Keep a 12.8 kg battery from tipping out of its tray. The battery is 197 wide, 170 high and 165 deep, and stands with its back against a vertical mounting plate. The tray holds it below and at the sides, but the front is open.

From the middle of the battery's top rear edge, the plate has two M5 threads, 10 to each side and 20 up. The poles, 14 in diameter, stick up 78 to each side. The cabinet leans up to 18 degrees in use, and on a trailer the battery may push forward with its own weight, 126 N. Battery heights vary by a millimetre or two, and a fitter has to change it through the cabinet's door. One per lifter, so 40 a year.

Everything is reached from the front, so the clamp is a strap that goes over the battery's top: up the plate at the back, forward across the top, and 35 mm down over the front edge. It is one strip of galvanised DX51D, 2.5 thick, laser-cut and folded twice.

Under the front lip there is 167 mm for the 165 mm battery, so it drops on without force. The strip is 40 mm wide and stays 51 mm clear of each pole, which matters for bare metal.

The rear flange is 32 mm high and takes the two M5 screws in upright slots with 4 mm of travel. The fitter sets the clamp down on whatever height the battery has, then tightens. When the battery pushes with 126 N, the flange bends over 20 mm and sees about 80 MPa beside the slots.

The part in CadQuery (millimetres):

```python
"""Battery clamp, drawn from the middle of the battery's top rear edge, with y up and z forward."""

import cadquery as cq

SIDES = (-1, 1)  # left, right
PLATE_T = 2.5
TRAY_V = 410
BATTERY_W = 165
BATTERY_H = 170
CLAMP_W = 40
CLAMP_T = 2.5
BATTERY_ROOM = 2
BATTERY_TOP = TRAY_V + PLATE_T + BATTERY_H
CLAMP_SCREWS = [(s * 10, BATTERY_TOP + 20) for s in SIDES]


def folded(points, t, plane, length):
    """Sheet folded along the corners given, its thickness to the left of that line, with an inside radius of one thickness; centred on the plane."""
    points = [cq.Vector(x, y, 0) for x, y in points]
    ways = [(b - a).normalized() for a, b in zip(points, points[1:])]
    lefts = [cq.Vector(-w.y, w.x, 0) for w in ways]
    shifts = [lefts[0], *(a + b for a, b in zip(lefts, lefts[1:])), lefts[-1]]
    inner = [p + s * t for p, s in zip(points, shifts)]
    outline = [(p.x, p.y) for p in points + inner[::-1]]
    sheet = cq.Workplane(plane).polyline(outline).close().extrude(length / 2, both=True)
    for k, (a, b) in enumerate(zip(ways, ways[1:]), 1):
        radii = (2 * t, t) if a.cross(b).z > 0 else (t, 2 * t)
        for corner, r in zip((points[k], inner[k]), radii):
            place = sheet.plane.toWorldCoords(corner).toTuple()
            sheet = sheet.edges(cq.selectors.NearestToPointSelector(place)).fillet(r)
    return sheet


reach = BATTERY_W + BATTERY_ROOM
clamp = folded(
    [(32, CLAMP_T), (CLAMP_T, CLAMP_T), (CLAMP_T, reach + CLAMP_T), (-35, reach + CLAMP_T)],
    CLAMP_T,
    "YZ",
    CLAMP_W,
)
slots = (
    cq.Workplane("XY")
    .pushPoints([(y, v - BATTERY_TOP) for y, v in CLAMP_SCREWS])
    .slot2D(2 * BATTERY_ROOM + 5.5, 5.5, 90)  # it is set down on the battery
    .extrude(CLAMP_T)
)

result = clamp.cut(slots)
```
